- Moves the two fingers of a robot's hand together and apart.
- It meshes with two parallel racks, module 0.5 and 20° pressure angle, whose pitch lines lie 5 mm either side of the motor's axis. Each rack travels 22 mm, in opposite directions.
- It runs in a round pocket 13 mm across and 7 mm deep.
- The motor's shaft is 4 mm in diameter, with a flat 0.5 mm deep along its last 8 mm.
- Torque is 0.7 N m in normal use and 1.2 N m at the peak, shared by both racks.
- Play should be small, but the teeth must not bind between the racks.
- 800 a year.

A 5 mm pitch radius at module 0.5 means 20 teeth, above the 17 at which a 20° tooth starts to be undercut. The tips reach 11 mm diameter, inside the 13 mm pocket.

At the peak each rack pushes with 1.2 / 0.005 / 2 = 120 N. I use nearly all the pocket's depth and make the teeth 6.4 mm wide, which leaves 0.6 mm of end room in all. Bending at the tooth root is then about 120 / (6.4 × 0.5 × 0.32) = 117 MPa, which C45 carries unhardened.

The blank is turned and its bore broached to 4.04 mm with a flat to match the shaft, so the flat drives it and no set screw has to fit into so small a hub. Retaining compound fills the 0.04 mm of clearance and keeps the pinion from sliding along the shaft. Without it the pinion could also rock about 0.9° each way on the flat, which is 0.15 mm of play in all at the racks. Between bore and tooth root 2.4 mm of metal remain. The teeth are hobbed from that bore, which keeps them true to the shaft. Each is 0.04 mm thinner than half the pitch, so the pinion does not jam between two racks.

The part in CadQuery (millimetres):

```python
"""Pinion."""

import math
import cadquery as cq

PLAY = 0.04
MODULE = 0.5
PINION_TEETH = 20
FLAT = 0.5


def polar(r, angle):
    return r * math.cos(math.radians(angle)), r * math.sin(math.radians(angle))


PINION_R = MODULE * PINION_TEETH / 2
GRIP_MOTOR_SHAFT = 4
BACKLASH = 0.04
PINION_W = 6.4
PINION_BORE = GRIP_MOTOR_SHAFT + PLAY

base, root, tip = PINION_R * math.cos(math.radians(20)), PINION_R - 1.25 * MODULE, PINION_R + MODULE
involute = lambda r: math.degrees(math.tan(math.acos(base / r)) - math.acos(base / r))
half = lambda r: 90 / PINION_TEETH - math.degrees(BACKLASH / 2 / PINION_R) + involute(PINION_R) - involute(r)

outline = cq.Workplane("XY").moveTo(*polar(root, half(base) - 360 / PINION_TEETH))
for a in [360 * k / PINION_TEETH for k in range(PINION_TEETH)]:
    outline = (
        outline.lineTo(*polar(root, a - half(base)))
        .lineTo(*polar(base, a - half(base)))
        .threePointArc(polar(PINION_R, a - half(PINION_R)), polar(tip, a - half(tip)))
        .lineTo(*polar(tip, a + half(tip)))
        .threePointArc(polar(PINION_R, a + half(PINION_R)), polar(base, a + half(base)))
        .lineTo(*polar(root, a + half(base)))
    )
pinion = outline.close().extrude(PINION_W)

flat_x = PINION_BORE / 2 - FLAT
flat_y = math.sqrt((PINION_BORE / 2) ** 2 - flat_x**2)
bore = (
    cq.Workplane("XY")
    .moveTo(flat_x, -flat_y)
    .lineTo(flat_x, flat_y)
    .threePointArc((-PINION_BORE / 2, 0), (flat_x, -flat_y))
    .close()
    .extrude(PINION_W)
)

result = pinion.cut(bore)
```
